This part closes the bottom of a ventilated transformer box and ties its walls to its feet. Datum: centre of the underside.

The four walls stand round it, with inner faces 277.6 mm apart lengthwise and 157.6 mm across. They have 3.3 mm fixing holes 11.5 mm up, at ±100 mm on the long sides and ±52 mm on the short ones. Two feet, 38 mm wide, lie across underneath at ±100 mm. Their M6 studs come up at ±100 × ±45 mm. The transformer stands on two flanges that cover 30 to 60 mm each side of the long centre line.

Cooling needs at least 2,000 mm² of inlet here, beside the flanges, and no opening may pass a 12.5 mm ball. Carriers put their hands under the ends: 125 N up at 130 mm from the centre. Workshop air, some damp. 1,000 a year.

A tray suits this: the bottom carries the transformer and the four rims meet the walls. It is 1.2 mm DC01, turret punched, bent and powder coated.

At 276.8 × 156.8 mm it leaves 0.4 mm to each wall, which the fixings can close. The rims are 18 mm high, enough to surround fixings at 11.5 mm. Their 3.3 mm holes are drilled through the walls' holes at assembly, so the two line up. The corners are notched for the bends.

Sixteen slots of 15 × 10 mm give 2,400 mm². The rows at ±68 mm lie outside the flanges, and their ends at ±77.5 mm stop short of the feet at 81 mm. The stud holes are 6.6 mm.

A hand under one end bends the tray over the studs with 125 N × 30 mm, about 21 MPa through the holes.

The model, in build123d:

```python
"""Floor."""

from build123d import *

THIN = 1.2
RELIEF = 2.5 * THIN  # corner notches end this far from the outer face
FOOT_X = 100
BOX_L = 280
BOX_W = 160
SLOT_W = 10
SLOT_H = 15
SLOT_PITCH = 20
RIVET_Z = 11.5
RIVET_Y = 52
RIVET_HOLE = 3.3  # the floor is drilled through the walls' holes, so that the two line up
FLOOR_H, FLOOR_PLAY = 18, 0.4  # the rivets close this play; drawn open
FLOOR_L, FLOOR_W = (side - 2 * (THIN + FLOOR_PLAY) for side in (BOX_L, BOX_W))
INLETS, INLET_ROWS = 8, (-68, 68)  # in front of the coils and behind them
STUD_HOLE = 6.6
STACK = 60
CLAMP_W = 30
MOUNT_Y = (STACK + CLAMP_W) / 2


def channel(width, height, t):
    """Middle line of a U with these outer sizes."""
    side = (width - t) / 2
    return [(-side, height), (-side, t / 2), (side, t / 2), (side, height)]


def folded(line, t):
    """Section of a sheet that is bent along a middle line."""
    with BuildSketch() as section:
        with BuildLine():
            FilletPolyline(line, radius=1.5 * t)
        trace(line_width=t)
    return section.sketch


def tray(length, width, height, relief):
    """A sheet with four folded sides."""
    with BuildPart() as part:
        with BuildSketch(Plane.YZ):
            add(folded(channel(width, height, THIN), THIN))
        extrude(amount=length / 2 - relief, both=True)
        with BuildSketch(Plane.XZ):
            add(folded(channel(length, height, THIN), THIN))
        extrude(amount=width / 2 - relief, both=True)
    return part.part


with BuildPart() as part:
    add(tray(FLOOR_L, FLOOR_W, FLOOR_H, RELIEF))
    with BuildSketch():  # air inlets and the studs' holes
        with Locations([(0, y) for y in INLET_ROWS]), GridLocations(SLOT_PITCH, 0, INLETS, 1):
            Rectangle(SLOT_H, SLOT_W)
        with GridLocations(2 * FOOT_X, 2 * MOUNT_Y, 2, 2):
            Circle(STUD_HOLE / 2)
    extrude(amount=THIN, mode=Mode.SUBTRACT)
    for plane, across in (Plane.XZ, FOOT_X), (Plane.YZ, RIVET_Y):
        with BuildSketch(plane), Locations((-across, RIVET_Z), (across, RIVET_Z)):
            Circle(RIVET_HOLE / 2)
        extrude(amount=FLOOR_L / 2, both=True, mode=Mode.SUBTRACT)

result = part.part
```
